Each floodlight of our underwater vehicle sits on an arm that the user tilts by hand and locks. You're designing the fixed half of that hinge, which sits on a 10 mm round rail.

Datum is the hinge axis, parallel to the rail and 14 mm above it. The arm ends in two lugs, each 3 mm thick and 13 mm across, centred 3.1 mm ahead of and behind the datum plane. An M4 x 20 thumb screw goes through from behind into a standard M4 nut. The arm's flat foot is 9 mm above the axis and must stop at 45 degrees each way. The rail has an M4 thread 12 mm behind the datum plane, square to the arm's middle position; the screw enters from the left on one side of the vehicle and from the right on the other. Stay within 55 mm ahead and 20 mm behind. The rail is straight to 15.2 mm behind the datum plane; there it starts to bend toward the hull, at a radius of 32 mm on its centreline.

Lamp and arm weigh about 0.25 kg, 90 mm from the hinge. Salt water, knocks. 4,000 a year, one shape for both sides.

The lamp's weight in air asks for 0.25 x 9.81 x 0.09 = 0.22 N m of holding torque, and knocks ask for more. Friction has to supply it, so a 3 mm finger stands between the arm's lugs and a cheek outside each. The thumb screw then squeezes four faces instead of two. The slots are 3.2 mm wide for the 3 mm lugs.

The piece is moulded in PA6-GF30, with a slide at each end for the bores. The forward cheek has a hexagonal pocket that keeps the nut from turning, so one hand can work the screw.

Two horns, 10 mm either side of the hinge, meet the arm's foot at 45 degrees and stop it.

Below, a 66 mm sleeve bored 10.1 mm fits the straight part of the rail. A 4.1 mm cross hole, close on its M4 screw, keys it against turning. Flat bosses on both sides of the hole let the screw enter from left or right, so one bracket serves both lamps.

The sleeve's rear end runs 18 - 15.2 = 2.8 mm onto the bend, where the rail strays 2.8² / (2 x 32) = 0.12 mm. A 10.1 mm bore leaves only 0.05 mm a side and would bind there, so from 15 mm behind the datum plane to the sleeve's rear end the bore is opened to 10.4 mm, which leaves 0.2 mm a side. The wall there is 1.2 mm.

CAD program (CadQuery, mm):

```python
"""Lamp bracket."""

from math import cos, radians, sin, tan
import cadquery as cq

DRAFT = 1
RAIL_D = 10
LAMP_SWING = 45
PIVOT_H = 14
ARM_FOOT = (9, 1.5, 16, 10.5)
KNUCKLE_D = 13
FINGER_T = 3
FINGER_GAP = 3.2
NUT_POCKET = 5
SLEEVE_D, SLEEVE_X, SLEEVE_SCREW_X, SLEEVE_FLAT, SLEEVE_BOSS_D = 12.8, (-48, 18), 12, 8, 9
SLEEVE_HOLE = 4.1  # close on its screw, which keys the bracket to the rail
RELIEF_D, RELIEF_X = 10.4, 15  # from here to its rear end the sleeve is bored wider, as the rail starts to bend there

FINGER_X = (FINGER_T + FINGER_GAP) / 2
CHEEK_X = FINGER_X + FINGER_GAP / 2
NUT_X, KNOB_X = -CHEEK_X - 3, CHEEK_X + 4

r, swing = KNUCKLE_D / 2, radians(LAMP_SWING)
horn = (10, (ARM_FOOT[0] - 10 * sin(swing)) / cos(swing))  # the arm's foot stops on the two horns

part = (
    cq.Workplane("YZ", origin=(SLEEVE_X[0], 0, -PIVOT_H))
    .circle(SLEEVE_D / 2)
    .extrude(SLEEVE_X[1] - SLEEVE_X[0])
)
for s in (1, -1):
    boss = cq.Solid.makeCone(
        SLEEVE_BOSS_D / 2,
        SLEEVE_BOSS_D / 2 + 5 * tan(radians(DRAFT)),
        5,
        cq.Vector(SLEEVE_SCREW_X, s * SLEEVE_FLAT, -PIVOT_H),
        cq.Vector(0, -s, 0),
    )
    part = part.union(cq.Workplane(obj=boss))

for start, end in ((NUT_X, -CHEEK_X), (-FINGER_T / 2, FINGER_T / 2), (CHEEK_X, KNOB_X)):
    finger = (
        cq.Workplane("YZ", origin=(start, 0, 0))
        .circle(r)
        .extrude(end - start)
    )
    leg = (
        cq.Workplane("YZ", origin=(start, 0, 0))
        .polyline([(0.2 - r, 0), (-4.5, 3 - PIVOT_H), (4.5, 3 - PIVOT_H), (r - 0.2, 0)])
        .close()
        .extrude(end - start)
    )
    part = part.union(finger.union(leg))

horns = (
    cq.Workplane("YZ")
    .polyline([(-horn[0], horn[1]), (-horn[0], 0), (-4, 3 - PIVOT_H), (4, 3 - PIVOT_H), (horn[0], 0), horn])
    .close()
    .extrude(FINGER_T, both=True)
)
wedge = (
    cq.Workplane("XY")
    .polyline([(FINGER_T / 2 - 0.1, 0), (0, 40), (0.1 - FINGER_T / 2, 0), (0, -40)])
    .close()
    .extrude(PIVOT_H, both=True)
)
part = part.union(horns.intersect(wedge))

nut_pocket = (
    cq.Workplane("YZ", origin=(NUT_X, 0, 0))
    .circle(r - 0.3)
    .polygon(6, 2 * 3.55 / cos(radians(30)))  # ISO 4032 M4
    .extrude(-NUT_POCKET)
)
part = part.union(nut_pocket)

part = part.cut(cq.Workplane("YZ").circle(2.1).extrude(60, both=True))
part = part.cut(
    cq.Workplane("YZ", origin=(0, 0, -PIVOT_H))
    .circle(RAIL_D / 2 + 0.05)
    .extrude(60, both=True)
)
part = part.cut(
    cq.Workplane("XZ", origin=(SLEEVE_SCREW_X, 0, -PIVOT_H))
    .circle(SLEEVE_HOLE / 2)
    .extrude(SLEEVE_D, both=True)
)
part = part.cut(
    cq.Workplane("YZ", origin=(RELIEF_X, 0, -PIVOT_H))
    .circle(RELIEF_D / 2)
    .extrude(SLEEVE_X[1] - RELIEF_X + 1)
)

result = part
```
